- One of two plates that carry the tilting head of a welding positioner. This one also locks the tilt.
- Datum: pivot axis; x forward, y up, angles anticlockwise from x.
- Pivot: 20 mm journal under a 37 mm washer.
- Lock: a 20 mm hole in the head, 70 mm from the pivot, stands at -45° when the head is level. The head tilts anticlockwise and locks at 0°, 30°, 60° and 90°. Force on the locking part: 2.8 kN.
- A clamp screw, M10 x 25, must press on the head at any tilt. The head's flat side always covers a 53 mm radius round the pivot.
- At -2° a stop on the head lands on this plate's edge, on a straight line 19 mm from the pivot that faces 137.5°, from 48 to 68 mm along it.
- At 105° the head lands on the other plate's rear edge, on a straight line 19 mm from the pivot that faces 195°, from 33 to 53 mm along it. Both plates have the same outline; nothing lands on this one's rear edge.
- A 250 mm disc turns about an axis along x at y = 107, 82 mm behind this plate's inner face; its back is at x = 107.
- Welded to a base at y = -190, and to the ends of two tubes, 30 mm wide and 50 mm high, that stand on it at x = -12 and 119. 600 a year.

Everything here lies in one plane, so a laser-cut plate of S235 does it, welded at the foot. It is 10 mm thick, which gives the M10 clamp screw more thread than a standard nut. The locking force presses on its hole with 2,800 / (10 x 20) = 14 MPa.

The four tilts put 20 mm holes at -45°, -15°, 15° and 45° on the 70 mm radius, with 16 mm of metal between neighbours. Pivot and lock holes are reamed in one jig after welding, so that welding distortion does not shift them.

The clamp's thread is at (5, -41), 41 mm from the pivot, so its tip always finds the head's side.

Round the pivot the edge has a 19 mm radius, just enough for the washer. It runs straight to a 22 mm radius round the top hole, and that straight is the stop's landing. In front the edge slopes down at 60° and passes about 9 mm clear of the disc. The foot is 262 mm long and reaches further forward, where the load hangs.

CAD program (CadQuery, mm):

```python
"""Near upright."""

from math import asin, cos, degrees, radians, sin
import cadquery as cq

BASE_H = 30
PIVOT_Z = 220
UPRIGHT_T = 10
HEEL_X, TOE_X, THROAT_L, THROAT_R, BROW_L, EYE_R = -101, 161, 97, 20, 138, 19
TILT_MAX = 105
CROWN_R = 22  # round the top index hole
INDEX_R = 70
INDEX_ANGLES = (-45, -15, 15, 45)
PIN_D = 20
LEVER_AT = (5, -41)
LEVER_M = 10


def polar(radius, angle):
    return cq.Vector(radius * cos(radians(angle)), radius * sin(radians(angle)), 0)


INDEX_HOLES = [polar(INDEX_R, a) for a in INDEX_ANGLES]
SHOULDER_ANGLE = INDEX_ANGLES[-1] + 90 + degrees(asin((CROWN_R - EYE_R) / INDEX_R))  # the way that the upright's edge faces between eye and crown


def upright_plate():
    """The origin is the pivot."""
    foot, crown = BASE_H - PIVOT_Z, INDEX_HOLES[-1]
    top_start = crown + polar(CROWN_R, 30)
    top_mid = crown + polar(CROWN_R, (30 + SHOULDER_ANGLE) / 2)
    top_end = crown + polar(CROWN_R, SHOULDER_ANGLE)
    eye_start = polar(EYE_R, SHOULDER_ANGLE)
    eye_mid = polar(EYE_R, (SHOULDER_ANGLE + TILT_MAX + 90) / 2)
    eye_end = polar(EYE_R, TILT_MAX + 90)
    throat = eye_end + polar(THROAT_L, TILT_MAX - 180)
    brow = top_start + polar(BROW_L, -60)
    return (
        cq.Workplane("XY")
        .moveTo(HEEL_X, foot)
        .lineTo(TOE_X, foot)
        .lineTo(brow.x, brow.y)
        .lineTo(top_start.x, top_start.y)
        .threePointArc(top_mid, top_end)
        .lineTo(eye_start.x, eye_start.y)
        .threePointArc(eye_mid, eye_end)
        .lineTo(throat.x, throat.y)
        .close()
        .extrude(UPRIGHT_T)
        .edges("|Z")
        .edges(cq.selectors.NearestToPointSelector((throat.x, throat.y, UPRIGHT_T / 2)))
        .fillet(THROAT_R)
        .faces(">Z")
        .workplane(origin=(0, 0, UPRIGHT_T))
        .hole(PIN_D)
    )


result = (
    upright_plate()
    .faces(">Z")
    .workplane(origin=(0, 0, UPRIGHT_T))
    .pushPoints(INDEX_HOLES)
    .hole(PIN_D)
    .faces(">Z")
    .workplane(origin=(0, 0, UPRIGHT_T))
    .pushPoints([LEVER_AT])
    .hole(LEVER_M)
)
```
